A strain wave reducer needs an input shaft that also forms the oval for its flexible bearing. From the rear end, bearings of 20 mm bore sit at 6.1 to 13.1 mm and 33.7 to 40.7 mm. The flexible bearing, 25 mm bore, sits at 14.1 to 20.4 mm and must be pushed out by 0.45 mm on one axis and in as much on the other. A loose collar fills the gap below it. Rubber seal lips rub on 20 mm surfaces at both ends; the rearmost runs 0.2 to 0.5 mm from the rear end. The customer needs 20 mm h7 outside, a 14 mm H7 bore and a tip at 52.5 mm. There he uses three radial M3 holes, 2.5 mm from the tip, and three axial M2 holes on a 17 mm circle. Loads are 0.57 N m plus losses and 77 N sideways at the tip, at up to 8,500 rpm. Our grinders do round work only. We make 3,000 a year.

Cam and shaft are one piece, so no joint adds run-out to the oval. It is turned from tempered 42CrMo4 bar. The journals are ground to 20.01 mm for a light press. The cam, an ellipse of 25.9 × 24.1 mm, cannot be ground here, so it is milled true to the finished journals.

The flexible bearing arrives round. A 30 degree cone from 24.6 mm lets it start on the cam before the lobes spread it. It stops on a 27 mm shoulder, 1.5 mm wide. A 23 mm waist runs from there to the upper bearing and stops that one too.

Both ends carry 0.025 mm of hard chrome against wear from the lips. The steel under it is 19.94 mm, so the plated size is 19.99 mm, within h7. The rear edge has an outer chamfer of only 0.1 mm, which ends 0.1 mm short of the rearmost lip. The 0.3 mm of the other edges would reach 0.1 mm under that lip, which would rub on the chamfer's edge and wear. So small a chamfer can't spread the lips, so the seal goes on over a thin sleeve. The M2 holes sit midway between the radial ones. They leave about 0.5 mm of wall on each side, enough only for light screws.

The model, in FreeCAD:

```python
"""Hollow shaft. Origin at the rear end; the cam's major axis lies along x."""

import math
import FreeCAD as App
import Part
from FreeCAD import Vector

PRESS = 0.01  # on a bearing seat (k5)
EDGE = 0.3
EDGE_BREAK = 0.1  # on the outer rear edge: the rearmost lip begins 0.2 from the end
LEAD_IN = 0.5
ROOT_R = 0.5  # in the corner between shoulder and waist
DRILL_POINT = 118
M3 = 3
M2, M2_PITCH = 2, 0.4
SUPPORT_ID = 20
SUPPORT_W = 7
SEAL_W = 4.5
WASHER_H = 0.8
WAVE = 0.45  # the cam's lift, out on one axis and in on the other
BOSS_H = 5.5
COVER_PLATE = 4
WEB_T = 0.8
REAR_BOSS_H = 7.5
REAR_PLATE = 5.5
SPLINE_W = 6
OUTER_W = 14.3
INNER_PROUD = 1
FLEX_FLANGE_T = 2.2
WAVE_ID = 25
WAVE_W = 6.3
CHROME = 0.025  # hard chrome on both ends, where the seals' lips run
SHAFT_D, SHAFT_BORE, SHAFT_L = SUPPORT_ID - 0.01 - 2 * CHROME, 14, 52.5  # 20 h7 once plated, 14 H7
SHAFT_HOLES, CROSS_HOLE_DROP, CROSS_COUNTERSINK, END_HOLE_PCD, END_COUNTERSINK = 3, 2.5, 3.4, 17, 2.3
CROSS_HOLE_ANGLES = [k * 360 / SHAFT_HOLES for k in range(SHAFT_HOLES)]
END_HOLE_ANGLES = [a + 180 / SHAFT_HOLES for a in CROSS_HOLE_ANGLES]
END_THREAD_DEPTH, END_DRILL_DEPTH = 4, 5.5
JOURNAL_D = SUPPORT_ID + PRESS
WAIST_D, SHOULDER_D, SHOULDER_W = 23, 27, 1.5
CAM_LEAD_D, CAM_LEAD_ANGLE = WAVE_ID - 0.4, 30  # the lobes begin in a cone, on which the round bearing starts
COLLAR_W = 1
SPLINE_Z = REAR_BOSS_H + REAR_PLATE
INNER_Z = SPLINE_Z + SPLINE_W
OUTER_Z = INNER_Z + INNER_PROUD
FLANGE_Z = OUTER_Z + OUTER_W
COVER_Z = FLANGE_Z + FLEX_FLANGE_T
BOSS_TOP_Z = COVER_Z + COVER_PLATE + BOSS_H
WASHER_Z = SEAL_W + WEB_T
LOWER_BEARING_Z = WASHER_Z + WASHER_H
COLLAR_Z = LOWER_BEARING_Z + SUPPORT_W
CAM_Z = COLLAR_Z + COLLAR_W
UPPER_BEARING_Z = BOSS_TOP_Z - SEAL_W - WEB_T - SUPPORT_W


def polar(d, angle):
    """The point at that angle on a circle of diameter d."""
    return d / 2 * math.cos(math.radians(angle)), d / 2 * math.sin(math.radians(angle))


def bolt_circle(d, angles, z=0):
    return [Vector(*polar(d, a), z) for a in angles]


def turned(*corners):
    """Solid of a turned piece, from (diameter, height) corners."""
    points = [Vector(d / 2, 0, z) for d, z in corners]
    face = Part.Face(Part.makePolygon(points + points[:1]))
    return face.revolve(Vector(0, 0, 0), Vector(0, 0, 1), 360)


def rims(shape, *corners):
    """The circular edges about the axis at those (diameter, height) corners."""
    circles = [e for e in shape.Edges if isinstance(e.Curve, Part.Circle)]
    return [e for e in circles
            if any(abs(e.Curve.Radius - d / 2) + (e.Curve.Center - Vector(0, 0, z)).Length < 1e-4 for d, z in corners)]


def point_length(d):
    return d / 2 / math.tan(math.radians(DRILL_POINT / 2))


def stepped_hole(d, depth, core, drill_depth):
    """Cutter for a blind hole down from z = 0 that is drilled to the core's size, then tapped or reamed to d."""
    return turned((0, 0), (d, 0), (d, -depth), (core, -depth), (core, -drill_depth),
                  (0, -drill_depth - point_length(core)))


def tapped_hole(d, pitch, thread_depth, drill_depth):
    return stepped_hole(d, thread_depth, d - pitch, drill_depth)


def countersink(d, at, direction):
    """Cutter for a 90 degree countersink of diameter d."""
    return Part.makeCone(d / 2, 0, d / 2, at, direction)


shoulder, journal_end = CAM_Z + WAVE_W, UPPER_BEARING_Z + SUPPORT_W
shaft = turned(
    (SHAFT_BORE, 0), (SHAFT_D, 0), (SHAFT_D, LOWER_BEARING_Z - LEAD_IN), (JOURNAL_D, LOWER_BEARING_Z), (JOURNAL_D, shoulder),
    (SHOULDER_D, shoulder), (SHOULDER_D, shoulder + SHOULDER_W), (WAIST_D, shoulder + SHOULDER_W), (WAIST_D, UPPER_BEARING_Z),
    (JOURNAL_D, UPPER_BEARING_Z), (JOURNAL_D, journal_end), (SHAFT_D, journal_end + LEAD_IN), (SHAFT_D, SHAFT_L),
    (SHAFT_BORE, SHAFT_L))
shaft = shaft.makeChamfer(EDGE, rims(
    shaft, (SHAFT_BORE, 0), (SHAFT_D, SHAFT_L), (SHAFT_BORE, SHAFT_L), (SHOULDER_D, shoulder + SHOULDER_W)))
shaft = shaft.makeChamfer(EDGE_BREAK, rims(shaft, (SHAFT_D, 0)))
shaft = shaft.makeFillet(ROOT_R, rims(shaft, (WAIST_D, shoulder + SHOULDER_W)))

ellipse = Part.Ellipse(Vector(0, 0, CAM_Z), WAVE_ID / 2 + WAVE, WAVE_ID / 2 - WAVE)
cam = Part.Face(Part.Wire(ellipse.toShape())).extrude(Vector(0, 0, WAVE_W))
cam = cam.cut(Part.makeCylinder(JOURNAL_D / 2, WAVE_W, Vector(0, 0, CAM_Z)))
lead_h = (SHOULDER_D - CAM_LEAD_D) / 2 / math.tan(math.radians(CAM_LEAD_ANGLE))
lead = turned((CAM_LEAD_D, CAM_Z), (SHOULDER_D, CAM_Z), (SHOULDER_D, CAM_Z + lead_h))
lead.rotate(Vector(0, 0, 0), Vector(0, 0, 1), 90)  # keeps the cone's seam off the lobes
shaft = shaft.fuse(cam).cut(lead)

for at in bolt_circle(SUPPORT_ID, CROSS_HOLE_ANGLES, SHAFT_L - CROSS_HOLE_DROP):
    inward = Vector(-at.x, -at.y, 0)
    shaft = shaft.cut(Part.makeCylinder(M3 / 2, SHAFT_BORE / 2, at, inward))
    shaft = shaft.cut(countersink(CROSS_COUNTERSINK, at, inward))

for at in bolt_circle(END_HOLE_PCD, END_HOLE_ANGLES, SHAFT_L):
    hole = tapped_hole(M2, M2_PITCH, END_THREAD_DEPTH, END_DRILL_DEPTH)
    hole.translate(at)
    shaft = shaft.cut(hole)
    shaft = shaft.cut(countersink(END_COUNTERSINK, at, Vector(0, 0, -1)))

result = shaft
Part.show(result)
```
